One pin carries two rollers on a strap guide, 600 a year. The datum is the rear face of the guide's rear cheek. That cheek is 3 mm thick, with a 13.5 mm hole that has a flat 5.45 mm from its centre; the front cheek has a round 13.5 mm hole and ends 44 mm ahead. Both rollers run on nylon bushes of 12.8 mm bore, one between the cheeks and one behind them. The rear one is braked: two washers, with 13 mm holes flattened 5.2 mm from centre, must not turn. From 27 mm behind the datum a spring, 17 mm long as fitted, pushes forward with 112 N, held by a 2 mm washer and an M10 lock nut 11.4 mm high. In front go a 2.5 mm washer and a split pin for a 3.2 mm hole. The strap loads the front roller with up to 100 N. It works outdoors.

Stock 12.7 mm bar runs in the 12.8 mm bushes as it comes. The pin is 11SMnPb30, sawn, turned at the ends, milled and zinc plated. The strap's 100 N between the cheeks bends it with about 1 N m, or 5 MPa, so the bushes settle the diameter.

It is 115 mm long and reaches 60 mm behind the datum. The last 20 mm are turned down to 10 mm and threaded M10 for 17.5 mm, which takes the lock nut with a few millimetres to spare.

One flat, 5.05 mm from the axis, runs from the rear end to the front face of the rear cheek. It keys the pin in the cheek and both washers on the pin. It also ends in a small shoulder that bears on the cheek and takes the spring's 112 N, so the pin needs no head. The flat just misses the M10 thread.

The split pin's hole lies 5.5 mm from the front end, beyond the front washer.

The part in CadQuery (millimetres):

```python
"""Roller pin. z runs forward from its rear end; the datum, the rear cheek's rear face, is at z = 60."""

import cadquery as cq

IN = 25.4
GA11 = 3.04
EDGE = 1
PIN_COTTER = 3.2
PIN_D, PIN_L, PIN_HOLE_AT = IN / 2, 115, 5.5
PIN_BACK, PIN_FLAT = 60, 5.05  # the pin stands out behind the rear cheek, and its flat keys it there
STUD_D = 10
STUD_L = 20

pin = (
    cq.Workplane("XY")
    .circle(STUD_D / 2)
    .extrude(STUD_L)
    .faces(">Z")
    .workplane()
    .circle(PIN_D / 2)
    .extrude(PIN_L - STUD_L)
    .faces("<Z or >Z")
    .edges()
    .chamfer(EDGE)
)

# the flat's end bears on the rear cheek and takes the spring's pull
flat = cq.Workplane("XY", origin=(0, PIN_FLAT, 0)).box(
    PIN_D, PIN_D, PIN_BACK + GA11, centered=(True, False, False)
)
cotter_hole = (
    cq.Workplane("XZ", origin=(0, 0, PIN_L - PIN_HOLE_AT))
    .circle(PIN_COTTER / 2)
    .extrude(PIN_D, both=True)
)

result = pin.cut(flat).cut(cotter_hole)
```
